- Covers an infrared receiver and must bring it 940 nm light from every horizontal direction.
- Datum: the underside of the dome's foot, z = 0, on the receiver's axis; mm.
- Housing: a 7 mm bore through a collar that ends at z 2.6. Below the bore is a 9 mm seat, with its shoulder at z 1. The part goes in from below.
- Receiver: flange diameter 3.8 up to z 0.6, then a round head of diameter 2.9 up to z 4.6.
- Foam sleeve, outside diameter 8, inside 3.8, presses up on the foot.
- It may stand up to 11 above the collar.
- As the aircraft's highest point, it can take 1.5 J in an upside-down fall from 1 m.
- 200,000 a year, for use at 5 to 35 °C.

Light from all round has to find a small receiver, so the dome scatters it. Opal polycarbonate passes infrared and is tough, which suits the part that lands first. It is injection moulded.

The ball is 6.8 mm across, centred level with the collar's top, so a full half-ball stands clear above the housing. The receiver's head reaches 2 mm into it, and a 1 mm wall leaves 0.4 mm over its tip.

Below the ball, a straight neck fills the 7 mm bore with 0.1 mm of room all round. A flange 8.6 mm across and 1 mm thick bears up against the housing's shoulder, so the dome cannot be pulled out from above. The gate goes on this hidden flange. The foot is open for the receiver and gives the foam a flat ring to press on. An upside-down fall pushes the dome inward, away from the shoulder, so its glue has to hold; that is still to be tested.

The part in build123d (millimetres):

```python
"""Turret dome. About the centre of its ball."""

from build123d import *

SKIN = 1.0  # wall of the ball, and thickness of the flange
COLLAR_R = 5.3
DOME_R = 3.4
DOME_FOOT = 2.6  # under the ball's centre

inner, foot = DOME_R - SKIN, -DOME_FOOT
with BuildPart() as dome:
    with BuildSketch(Plane.XZ):
        with BuildLine():
            RadiusArc((0, DOME_R), (DOME_R, 0), DOME_R)
            Polyline((DOME_R, 0), (DOME_R, foot + SKIN), (COLLAR_R - 1, foot + SKIN), (COLLAR_R - 1, foot), (inner + 0.05, foot), (inner, 0))
            RadiusArc((inner, 0), (0, inner), -inner)
            Line((0, inner), (0, DOME_R))
        make_face()
    revolve(axis=Axis.Z)

result = dome.part
```
